Two of a folding drone's four arms are of this hand, 120,000 a year; each carries a rotor and its gears, and swings 124° toward +y. From the rotor axis (x outward, z up from the ground), it turns on a 6 mm pin at x −48.3 between faces at z 21.15 and 29.65, with an open stop 5.4 mm behind the pin on the −y side, and is closed from below by a cover at z 22.5 and a motor carrier with the top of its plate at z 24.7, both fixed at (4.2, ±10.8) and (−24.7, 0). The carrier's 10.6 mm motor sleeve rises to z 28.7 at x −11.1, and its detent leaf, from x −26.8 to −41.3, bends up to about z 25.8. Inside run a 19.6 mm wheel at z 30 to 32.4, hollowed to z 31.7 within 8.1 mm of its axis around a hub of at most 5.7 mm that reaches z 39.65, and a motor pinion at x −11.1 up to z 32.7; a 5 mm bush for the 3 mm rotor shaft stands at z 41.1 to 44.1 and is pushed up with 0.7 N, and the propeller's hub starts at z 45.7. A guard fits a slot 17.4 mm wide at z 24.8 to 29.3 in the arm's outer end.

Beam, gear case, upper bearing seat and hinge go into one ABS moulding, open below, with 1.0 mm walls and one slide for the slot in the drum's outer end.

The hinge is an 8.3 mm sleeve with a 6.15 mm bore over the arm's full height of 8.4 mm, since its length limits how far the arm rocks. Ribs tie it to roof and walls. The root is round on the side toward which it swings and square on the other, where the heel meets the stop.

The drum is 28.8 mm across. Two screw bosses joined to its wall pass the wheel by 0.3 mm. A neck rises to z 45.1 and holds the bush in a 4.98 mm seat under a lip, so lift pushes the bush against plastic and not out of its press fit. Six ribs brace the neck's foot, with vents between them. A lobe joins the drum on its inboard side and rises to z 34.3.

The part in FreeCAD (millimetres):

```python
"""Arm A."""

import math
import FreeCAD as App
import Part
from FreeCAD import Vector

WALL = 1.0
DRAFT = 1.0
RIB_DRAFT = 0.5
SMALL = dict(d=1.4, length=5, head=2.7, high=1.15, pilot=1.1, clear=1.6, recess=3.0, boss=3.2)  # thread-forming screw 1.4 x 5
POD = dict(SMALL, length=6, boss=2.9)  # thread-forming screw 1.4 x 6
ARM_L = 48.3
HEEL = 5.4  # the open stop, behind the pivot
PIVOT_D = 6
PIVOT_PLAY = 0.15
ARM_W, ARM_Z, ARM_SPLIT, ARM_TOP = 14.6, 21.2, 22.5, 29.6
DRUM_R, DRUM_TOP = 14.4, 34.5
DRUM_VENTS = (6.7, 1.8, 22)  # between the neck's ribs: radius, width, degrees
LOBE_X, LOBE_R, LOBE_TOP = -13.35, 6.6, 34.3
NECK_D, NECK_TOP = 8, 45.1
NECK_RIBS = (6, 7.5, 1.1)  # count, reach, depth; they end inside the wheel's rim
GUARD_SLOT = (17.4, 24.8, 29.3)  # wide, from z, to z
ARM_SCREW_X, ARM_SCREW_Z = -24.7, 22.1
POD_SCREWS = [(4.2, s * 10.8) for s in (1, -1)]
HINGE_D, HINGE_RIB = 8.3, (12, 26.2, 26.6)  # the arm's sleeve on the pin; reach and lower edge of the rib along the arm, lower edge of the one across
CARRIER_TOP = 24.7
BUSH_BORE, BUSH_D, BUSH_L = 3, 5, 3  # ISO 2795, thin series
BUSH_GRIP, BUSH_PROUD, NECK_BORE = 0.02, 0.3, 6.1  # a light press, which strains the ABS by 0.4 %
BUSH_ZS = (CARRIER_TOP, NECK_TOP - WALL - BUSH_L)

ORIGIN, UP = Vector(0, 0, 0), Vector(0, 0, 1)


def pin(x, y, d, root, tip, angle=RIB_DRAFT):
    """A round post or core pin, d across at its tip."""
    high = abs(tip - root)
    wide = d / 2 + high * math.tan(math.radians(angle))
    low, top = (wide, d / 2) if tip > root else (d / 2, wide)
    return Part.makeCone(low, top, high, Vector(x, y, min(root, tip)))


def lead_in(x, y, d, z, way, size=0.3):
    """The chamfer at the mouth of a hole that runs from z along way."""
    return Part.makeCone(d / 2 + size + 0.1, d / 2 - 0.1, size + 0.2, Vector(x, y, z - 0.1 * way), Vector(0, 0, way))


def pilot(x, y, screw, z, depth):
    """The hole in which a screw forms its thread, from its chamfered mouth at z."""
    r, way, taper = screw["pilot"] / 2, math.copysign(1, depth), abs(depth) / 2 * math.tan(math.radians(RIB_DRAFT))
    return turned([(0, z - 0.1 * way), (r + 0.35, z - 0.1 * way), (r + taper, z + 0.25 * way), (r - taper, z + depth), (0, z + depth)]).translated(Vector(x, y, 0))


def rib(a, b, root, tip, thick=0.9):
    """A drafted rib from a to b."""
    shrink = abs(tip - root) * math.tan(math.radians(RIB_DRAFT))
    along = (b - a).normalize()
    side = along.cross(UP)
    wires = []
    for z, inset, half in [(root, 0, thick / 2 + shrink), (tip, shrink, thick / 2)]:
        p, q, s = a + along * inset + UP * z, b - along * inset + UP * z, side * half
        wires.append(Part.makePolygon([p + s, q + s, q - s, p - s, p + s]))
    return Part.makeLoft(wires, True, True)


def turned(profile, arc=360):
    """A profile (r, z) revolved about z."""
    points = [Vector(r, 0, z) for r, z in profile]
    return Part.Face(Part.makePolygon(points + points[:1])).revolve(ORIGIN, UP, arc)


def polar(r, angle):
    return Vector(r * math.cos(math.radians(angle)), r * math.sin(math.radians(angle)), 0)


def beam(inset, end, z0, z1):
    """The arm from its root at x = end: round where it swings, square at the heel."""
    r, heel = ARM_W / 2 - inset, -ARM_L - HEEL + 0.02 + inset
    shrink = (z1 - z0) * math.tan(math.radians(DRAFT))
    wires = []
    for z, t in [(z0, 0), (z1, shrink)]:
        corners = [(heel + t, t - r), (end - t, t - r), (end - t, r - t), (-ARM_L, r - t), (-ARM_L, 0), (heel + t, 0)]
        wires.append(Part.makePolygon([Vector(x, y, z) for x, y in corners + corners[:1]]))
    straight = Part.makeLoft(wires, True, True)
    # a sector from the tangent point on the +y side to inside the square heel
    swing = Part.makeCone(r, r - shrink, z1 - z0, Vector(-ARM_L, 0, z0), UP, 150)
    swing = swing.rotated(Vector(-ARM_L, 0, 0), UP, 90)
    return straight.fuse(swing).removeSplitter()


def drafted_disc(r, z0, z1, x=0):
    """A disc of radius r at z0, narrowing by the draft up to z1."""
    return Part.makeCone(r, r - (z1 - z0) * math.tan(math.radians(DRAFT)), z1 - z0, Vector(x, 0, z0))


def round_top(solid, z, radius):
    return solid.makeFillet(radius, [e for e in solid.Edges if e.BoundBox.ZMin > z - 0.1])


def arm_skin(inset):
    foot = ARM_SPLIT - inset
    body = beam(inset, -5, foot, ARM_TOP - inset)
    # the drum's seam faces the beam, where it is swallowed
    drum = drafted_disc(DRUM_R - inset, foot, DRUM_TOP - inset).rotated(ORIGIN, UP, 180)
    lobe = drafted_disc(LOBE_R - inset, ARM_TOP - 2, LOBE_TOP - inset, LOBE_X)
    if not inset:
        body = round_top(body, ARM_TOP, 0.4)
        drum = round_top(drum, DRUM_TOP, 0.8)
        lobe = round_top(lobe, LOBE_TOP, 0.5)
    return body.fuse(drum).fuse(lobe).removeSplitter()


def guard_slot(end=DRUM_R + 1):
    wide, z0, z1 = GUARD_SLOT
    return Part.makeBox(end - 9, wide, z1 - z0, Vector(9, -wide / 2, z0))


def vent(r, wide, arc, z):
    """A slot with round ends along an arc about z, centred on +x."""
    a, w, lift = arc / 2, wide / 2, UP * z
    edges = [
        Part.Arc(polar(r + w, -a) + lift, polar(r + w, 0) + lift, polar(r + w, a) + lift).toShape(),
        Part.Arc(polar(r + w, a) + lift, polar(r, a) + polar(w, a + 90) + lift, polar(r - w, a) + lift).toShape(),
        Part.Arc(polar(r - w, a) + lift, polar(r - w, 0) + lift, polar(r - w, -a) + lift).toShape(),
        Part.Arc(polar(r - w, -a) + lift, polar(r, -a) + polar(w, -a - 90) + lift, polar(r + w, -a) + lift).toShape(),
    ]
    return Part.Face(Part.Wire(edges)).extrude(UP * WALL)


def arm():
    part = arm_skin(0).cut(arm_skin(WALL))
    part = part.cut(lead_in(0, 0, 2 * (DRUM_R - WALL), ARM_SPLIT, 1).rotated(ORIGIN, UP, 180))
    # neck with its ribs and the upper bush's seat, and vents between the ribs
    part = part.fuse(pin(0, 0, NECK_D - 0.1, DRUM_TOP - WALL / 2, NECK_TOP))
    count, reach, deep = NECK_RIBS
    part = part.fuse([rib(polar(NECK_BORE / 2 + 0.55, k * 360 / count), polar(reach, k * 360 / count), DRUM_TOP - WALL / 2, DRUM_TOP - WALL - deep) for k in range(count)])
    ceiling, bore, seat, grip, lip = DRUM_TOP - WALL, NECK_BORE / 2, BUSH_ZS[1] + BUSH_PROUD, (BUSH_D - BUSH_GRIP) / 2, BUSH_ZS[1] + BUSH_L
    part = part.cut(turned([(0, ceiling - 0.1), (bore + 0.45, ceiling - 0.1), (bore + 0.07, ceiling + 0.3), (bore, seat - 0.6), (grip, seat), (grip, lip), (BUSH_BORE / 2 + 0.3, lip),
                            (BUSH_BORE / 2 + 0.3, NECK_TOP + 1), (0, NECK_TOP + 1)]))
    r, wide, arc = DRUM_VENTS
    slot = vent(r, wide, arc, ceiling)
    part = part.cut([slot.rotated(ORIGIN, UP, (k + 0.5) * 360 / count) for k in range(count)])
    part = part.cut(guard_slot())
    # bosses for the cover's two screws under the drum, joined to the drum's wall, and the post for the one under the beam; the carrier is clamped against all three
    for x, y in POD_SCREWS:
        centre, angle = Vector(x, y, 0), math.degrees(math.atan2(y, x))
        boss = pin(x, y, POD["boss"], ceiling + 0.2, CARRIER_TOP).rotated(centre, UP, angle)  # its seam lies in the rib
        part = part.fuse([boss, rib(centre, polar(DRUM_R - 0.75, angle), ceiling + 0.2, CARRIER_TOP, POD["boss"] - 0.6)])
        part = part.cut(pilot(x, y, POD, CARRIER_TOP, ceiling - CARRIER_TOP))
    part = part.fuse(pin(ARM_SCREW_X, 0, SMALL["boss"], ARM_TOP - WALL / 2, CARRIER_TOP))
    part = part.cut(pilot(ARM_SCREW_X, 0, POD, CARRIER_TOP, ARM_SCREW_Z + POD["length"] + 0.5 - CARRIER_TOP))
    # sleeve for the pivot, tied to roof and walls
    reach, along, athwart = HINGE_RIB
    roof, side = ARM_TOP - WALL / 2, ARM_W / 2 - WALL / 2
    part = part.fuse([
        pin(-ARM_L, 0, HINGE_D, roof, ARM_Z),
        rib(Vector(-ARM_L, 0, 0), Vector(reach - ARM_L, 0, 0), roof, along, WALL),
        rib(Vector(-ARM_L, -side, 0), Vector(-ARM_L, side, 0), roof, athwart, 1.6),
    ])
    part = part.cut(pin(-ARM_L, 0, PIVOT_D + PIVOT_PLAY, ARM_Z, ARM_TOP))
    part = part.cut(lead_in(-ARM_L, 0, PIVOT_D + 2 * PIVOT_PLAY, ARM_Z, 1, 0.25))
    return part.removeSplitter()


result = arm()
Part.show(result)
```
